The arm holds a protractor's blade down and takes the pull of its clamp. Origin: pivot axis and the disc's top face, with +y towards the blade.

A hub on the disc, 8.97 mm across and 1.8 mm high, locates you. Three M2 screws come up from below at 6.3 mm radius, at 0°, 120° and 240° from +y. A washer 15 mm across clamps your top with 265 N and must not touch the hub.

The blade's top lies 2.25 mm below the origin plane, from y = 21 to 37. A hook with an 11 mm round jaw reaches into the blade's groove from above, on a 3.4 mm shank at (0, 24.9). Its outer face leans 30° inward going up, from y = 29.2 at the blade's top. It slides on you with 0.17 mm of sideways travel and pulls with 100 N. The stock begins at 37.8 mm radius. Workshop oil. 3,000 a year.

The blade's fit depends on one height, so I mill the underside, nest and holes in a single set-up from 420 bar. The cheeks and ramp are hardened, and the faces ground.

The plate is 2 mm thick, so the washer bears on it 0.2 mm above the hub. It is 19 mm wide and ends at y = 33.3, which puts its corners 3.2 mm from the stock.

Beyond y = 21.2 the underside drops 2.21 mm to form cheeks round the hook. They leave the blade 0.04 mm of play, enough to slide with little rocking. Chamfers of 0.5 mm on their sides lead it in. The nest between them is 12.6 mm wide at its floor, with round corners for the cutter. Its walls lean 30°, and the far one is the ramp that turns the hook's lift into pull. The 4 mm shank hole leaves 0.3 mm all round for the sideways travel.

CAD program (CadQuery, mm):

```python
"""Blade arm."""

from math import cos, radians, sin, tan
import cadquery as cq

LEAF_T = 2.5
STOCK_IN = 21
STOCK_OUT = 37
STOCK_MID = (STOCK_IN + STOCK_OUT) / 2
SPACER_T = 2.5
MOUTH = 0.5    # chamfers that lead the blade under the cheeks
STOCK_T = 2 * LEAF_T + SPACER_T
M2 = 2
DISC_TOP = 7
HUB_D = 9
ARM_FIX_R = 6.3
ARM_SCREWS = [(ARM_FIX_R * sin(radians(a)), ARM_FIX_R * cos(radians(a))) for a in (0, 120, 240)]
ARM_W, ARM_T, ARM_REACH = 19, 2, 33.3
BLADE_T = 2
GROOVE_W = 2.6
BLADE_TOP = (STOCK_T + BLADE_T) / 2
FLOAT, CHEEK_Y = 0.04, 21.2    # the blade's play under the cheeks, and where they begin
CHEEK_H = DISC_TOP - BLADE_TOP - FLOAT
CLAMP_Y = 24.9
CLAMP_AT = (0, CLAMP_Y)
RAMP = 30
TONGUE_W = 1.5
TONGUE_Y = STOCK_MID - GROOVE_W / 2 - CLAMP_Y
RAMP_Y = CLAMP_Y + TONGUE_Y + TONGUE_W - (DISC_TOP - BLADE_TOP) * tan(radians(RAMP))
NEST_W = 12.6
NEST_R = 1.6
DRAW_HOLE = 4


def nest_outline(spread=0):
    """The hook's nest in the arm, from its floor outward; its walls lean outward, and the far one is the ramp."""
    return (
        cq.Sketch()
        .rect(NEST_W + 2 * spread, 2 * (RAMP_Y - CHEEK_Y) + 2 * spread)
        .vertices()
        .fillet(NEST_R + spread)
    )


nest = (
    cq.Workplane("XY", origin=(0, CHEEK_Y, 0))
    .placeSketch(
        nest_outline(),
        nest_outline(CHEEK_H * tan(radians(RAMP))).moved(cq.Location(cq.Vector(0, 0, -CHEEK_H))),
    )
    .loft(ruled=True)
)

# The cheeks round the nest hold the blade down
cheeks = (
    cq.Workplane("XY", origin=(0, CHEEK_Y, -CHEEK_H))
    .box(ARM_W, ARM_REACH - CHEEK_Y, CHEEK_H, centered=(True, False, False))
    .edges("|Y")
    .edges("<Z")
    .chamfer(MOUTH)
)

arm = (
    cq.Workplane("XY")
    .circle(ARM_W / 2)
    .extrude(ARM_T)
    .union(cq.Workplane("XY").box(ARM_W, ARM_REACH, ARM_T, centered=(True, False, False)))
    .union(cheeks)
    .cut(nest)
    .faces(">Z")
    .workplane(origin=(0, 0, 0))
    .hole(HUB_D)
    .pushPoints([CLAMP_AT])
    .hole(DRAW_HOLE)
    .pushPoints(ARM_SCREWS)
    .hole(M2)
)

result = arm
```
